We need the front end piece of a 60 mm servo motor. It centres the motor on the customer's machine and carries the shaft's front bearing and oil seal.

Datum is the flange face, with Z running backward. The aluminium housing has a 51 mm bore from Z 0 to 7, opening to 53.2 mm behind; the piece can enter from the rear only. In front it must offer a pilot of 50 h7, 3 mm high. The seal is 28 × 7 mm and starts at Z −2.7, on a 15 mm shaft. The bearing's outer ring is 32 × 9 mm, starts at Z 7.5 and must slide; a 31.5 mm wave washer needs 1.2 mm in front of it.

Coil ends begin at Z 17. The bearing brings 323 N radially. The frame reaches about 80 °C, and the joint must be watertight to IP67. Yearly need: 20,000.

Pilot, seal and bearing must share one axis, so all their seats are cut in one chucking. I die-cast the piece in A380: at 80 °C it grows with the aluminium housing and keeps its fit.

The outside is 0.09 mm over the 51 mm bore and is shrunk in with sealant. A 52.8 mm collar, 2 mm long, stops against the step at Z 7, so the shield cannot come out forward.

The bearing seat has 0.025 mm of clearance, which lets the ring slide under the washer. A 2 mm web, bored 24 mm, separates it from the seal seat and backs both the seal and the washer. The boss is 37 mm outside, about 2.5 mm of wall round the bearing; 323 N over 32 × 9 mm is only 1.1 MPa. It ends at Z 16.8, just clear of the coils.

Between boss and rim the casting is hollowed from behind, leaving a 2.5 mm front wall instead of a thick lump that would shrink unevenly.

The part in FreeCAD (millimetres):

```python
"""Front shield. Carries the pilot, the oil seal and the front bearing, whose seats are cut in one chucking. It is shrunk into the flange from behind, with a sealant that makes the seat watertight."""

import math

import FreeCAD as App
import Part
from FreeCAD import Vector

PILOT_D, PILOT_H, PILOT_EDGE = 50, 3, 0.8  # mounting face: pilot 50 h7
BREAK = 0.3
FINE = 0.25
BEARING_FLOAT = 0.025
SEAL_D, SEAL_W, SEAL_AT = 28, 7, -2.7  # DIN 3760 seal 15 x 28 x 7
FRONT_BEARING, FRONT_BEARING_AT = (15, 32, 9), 7.5  # ISO 15 bearing 6002
WAVE_GAP = 1.2
SHIELD_SEAT_D, SHIELD_SEAT_L, SHIELD_PRESS = 51, 7, 0.09
SHIELD_COLLAR_D, SHIELD_COLLAR_L, SHIELD_BOSS_D, SHIELD_WEB_D, SHIELD_END_AT = 52.8, 2, 37, 24, 16.8
SHIELD_RIM_BORE = 47.6


def outline(corners):
    """A polygon whose corners (x, y, radius) are rounded."""
    points = [Vector(corner[0], corner[1], 0) for corner in corners]
    arcs, starts, ends = [], [], []
    for i, corner in enumerate(corners):
        point = points[i]
        if len(corner) < 3:
            starts.append(point)
            ends.append(point)
            arcs.append(None)
            continue
        radius = corner[2]
        before = (points[i - 1] - point).normalize()
        after = (points[(i + 1) % len(points)] - point).normalize()
        half_angle = before.getAngle(after) / 2
        setback = radius / math.tan(half_angle)
        middle = point + (before + after).normalize() * (radius / math.sin(half_angle) - radius)
        starts.append(point + before * setback)
        ends.append(point + after * setback)
        arcs.append(Part.Arc(starts[i], middle, ends[i]).toShape())

    edges = []
    for i, arc in enumerate(arcs):
        if arc:
            edges.append(arc)
        edges.append(Part.LineSegment(ends[i], starts[(i + 1) % len(starts)]).toShape())
    return Part.Face(Part.Wire(edges))


def half_section(corners):
    """Corners (r, z) or (r, z, radius) of a piece that is revolved about Z."""
    return outline(corners).rotated(Vector(0, 0, 0), Vector(1, 0, 0), 90)


SHIELD_FRONT = [(PILOT_D / 2 - PILOT_EDGE, -PILOT_H), (PILOT_D / 2, PILOT_EDGE - PILOT_H), (PILOT_D / 2, 1, FINE), (SHIELD_SEAT_D / 2 - 0.1, 1), ((SHIELD_SEAT_D + SHIELD_PRESS) / 2, 1.5),
                ((SHIELD_SEAT_D + SHIELD_PRESS) / 2, SHIELD_SEAT_L, FINE), (SHIELD_COLLAR_D / 2, SHIELD_SEAT_L)]
SHIELD_REAR = [(SHIELD_COLLAR_D / 2, SHIELD_SEAT_L + SHIELD_COLLAR_L - BREAK), (SHIELD_COLLAR_D / 2 - BREAK, SHIELD_SEAT_L + SHIELD_COLLAR_L)]
SHIELD_HOLLOW = [(SHIELD_RIM_BORE / 2, SHIELD_SEAT_L + SHIELD_COLLAR_L), (SHIELD_RIM_BORE / 2 - 0.5, -0.5, 1), (SHIELD_BOSS_D / 2 + 0.8, -0.5, 1), (SHIELD_BOSS_D / 2 + 0.4, SHIELD_SEAT_L + SHIELD_COLLAR_L + 0.5)]
SHIELD_BOSS = [(SHIELD_BOSS_D / 2, SHIELD_HOLLOW[-1][1] + 0.5), (SHIELD_BOSS_D / 2, SHIELD_END_AT - 0.5), (SHIELD_BOSS_D / 2 - 0.5, SHIELD_END_AT)]
FLOATING_R = (FRONT_BEARING[1] + BEARING_FLOAT) / 2
SHIELD_BEARING_SEAT = [(FLOATING_R + 0.5, SHIELD_END_AT), (FLOATING_R, SHIELD_END_AT - 0.5), (FLOATING_R, FRONT_BEARING_AT - WAVE_GAP, FINE), (SHIELD_WEB_D / 2, FRONT_BEARING_AT - WAVE_GAP)]
SHIELD_SEAL_SEAT = [(SHIELD_WEB_D / 2, SEAL_AT + SEAL_W), (SEAL_D / 2, SEAL_AT + SEAL_W, FINE), (SEAL_D / 2, 0.6 - PILOT_H), (SEAL_D / 2 + 0.6, -PILOT_H)]

section = half_section(SHIELD_FRONT + SHIELD_REAR + SHIELD_HOLLOW + SHIELD_BOSS + SHIELD_BEARING_SEAT + SHIELD_SEAL_SEAT)
shield = section.revolve(Vector(0, 0, 0), Vector(0, 0, 1), 360)

result = shield
Part.show(result)
```
